- Locks a drone's folding arm when it is level. It must catch by itself as the arm is raised, and open by thumb.
- Datum: the arm's axis above the fold pivot; x outward, z up.
- Catch: a fixed 5 mm pin at x = 0, z = 23.
- Pivot: a 4 mm pin at x = 28, z = 23, in a fork 12.2 mm wide on the arm's sleeve. The sleeve's top is flat at z = 17.5.
- Spring: 6 mm across, standing on the sleeve at x = 49, z = 16.5; it presses with about 4 N when 11.5 mm long.
- Beyond x = 56 lies the arm tube, with its top at z = 15.
- In flight a rubber ring slides over the thumb end to x = 56. Its window is 20 mm wide, from z = 25 to 33.6.
- Load: 1.24 kN along x in a hard landing; it must not open the latch.
- Outdoors, 300 a year.

If the catch pin pulled above or below the lever's pivot, load could turn the lever. Both pins are at z = 23, so the upright hook face passes the pull straight to the pivot.

The neck over the catch pin is the weak place. It is 12 × 4.3 mm and lies 4.85 mm above the line of pull, so 1.24 kN gives about 190 MPa. 7075 has ample margin there.

A slope on the hook's nose rides over the pin as the arm rises, and the spring then drops the hook. A foot at x = 11 to 15 rests on the sleeve and sets the closed height. The tail reaches x = 82, 54 mm from the pivot, so the thumb needs only a few newtons. It meets the tube after 11.35°, when the hook is clear. Between z = 25.7 and 30 it fits the ring's window.

The whole profile is milled from plate; a second cut sinks the 7 mm spring pocket.

The part in FreeCAD (millimetres):

```python
"""Latch lever. A rocker: its hook drops behind the catch pin, its foot rests on the sleeve, the thumb presses its tail. The catch pin pulls in line with its pivot, so no load lifts it."""

import math

import FreeCAD as App
import Part
from FreeCAD import Vector

COLLAR_D = 35  # across the sleeve; half of it is the height of its flat top
LATCH_Z, LATCH_X, LATCH_PIN, LATCH_BOSS = 23, 28, 4, 4.5
CATCH_PIN = 5
LEVER_W = 12
LEVER_UNDER = 25.7
LEVER_TOP = 30
LEVER_END = 82
SPRING_X = 49
SPRING_D = 6
SPRING_SEATS = (16.5, 28)

hook = -CATCH_PIN / 2 - 0.02
boss_x = math.sqrt(LATCH_BOSS**2 - (LEVER_UNDER - LATCH_Z)**2)  # half the boss's width at the lever's underside

# side profile, with the pivot boss as an arc below the underside
points = [(LATCH_X + boss_x, LEVER_UNDER), (LEVER_END, LEVER_UNDER), (LEVER_END, LEVER_UNDER + 2), (LEVER_END - 24, LEVER_TOP),
          (-7, LEVER_TOP), (-7, 25.5), (hook - 0.6, 20.3), (hook, 20.3), (hook, LEVER_UNDER), (9, LEVER_UNDER),
          (11, COLLAR_D / 2), (15, COLLAR_D / 2), (17, LEVER_UNDER), (LATCH_X - boss_x, LEVER_UNDER)]
points = [Vector(x, -LEVER_W / 2, z) for x, z in points]
boss = Part.Arc(points[-1], Vector(LATCH_X, -LEVER_W / 2, LATCH_Z - LATCH_BOSS), points[0]).toShape()
side = Part.Face(Part.Wire(Part.makePolygon(points).Edges + [boss]))
lever = side.extrude(Vector(0, LEVER_W, 0))


def cross_edges(shape, z, x_max):
    """Edges across the lever's width at height z, short of x_max."""
    return [e for e in shape.Edges
            if abs(e.CenterOfMass.y) < 0.01 and abs(e.CenterOfMass.z - z) < 0.01 and e.CenterOfMass.x < x_max]


lever = lever.makeFillet(1.7, cross_edges(lever, LEVER_UNDER, LEVER_END - 1))
lever = lever.makeFillet(2, cross_edges(lever, LEVER_TOP, 0))

pivot = Part.makeCylinder(LATCH_PIN / 2 + 0.025, LEVER_W + 2, Vector(LATCH_X, -LEVER_W / 2 - 1, LATCH_Z), Vector(0, 1, 0))
spring_seat = Part.makeCylinder(SPRING_D / 2 + 0.5, 5, Vector(SPRING_X, 0, SPRING_SEATS[1] - 5))
lever = lever.cut(pivot).cut(spring_seat)

result = lever
Part.show(result)
```
